- Carries oil along the outer arm of a rock breaker, to or from its hammer: one pipe on each side of the arm.
- Datum: the stop in the hose end at the rear. The stop in the shut-off valve is 490 mm ahead, in line with it.
- Both ends go into flareless unions for 3/4 inch tube, whose cutting rings bite into the outside.
- A clamp for 19 mm pipe holds it 40 mm from the rear stop.
- Oil: 80 L/min, 180 bar, 210 bar at relief, with a pulse at every blow.
- Falling stones and dust all round.
- 80 a year.

The two stops are in line, so a straight pipe does the job and nothing needs bending. Steel stands up to falling stones here, where a hose would be cut.

The unions fix the outside at 19.05 mm, which leaves the wall to choose. I take seamless tube in S355 with 2.5 mm. At 210 bar its bore sees about 71 MPa, low enough for a line that pulses with every blow, and the wall is stiff enough for the cutting rings to bite without crushing it.

The price is a bore of 14 mm, in which 80 L/min runs at 8.6 m/s. That is fast for a pressure line, but over half a metre it costs only about half a bar.

The pipe is sawn square to 490 mm so that it bottoms in both unions. It carries no threads and no welds, and can be replaced with a saw and a spanner.

CAD program (CadQuery, mm):

```python
"""Dipper pipe."""

import cadquery as cq

PIPE_D, PIPE_WALL = 19.05, 2.5  # seamless hydraulic tube, 3/4 inch
SIDE_PIPE_SPAN = (345, 835)


def pipe(d, wall, length):
    return cq.Workplane("XY").circle(d / 2).circle(d / 2 - wall).extrude(length)


result = pipe(PIPE_D, PIPE_WALL, SIDE_PIPE_SPAN[1] - SIDE_PIPE_SPAN[0])
```
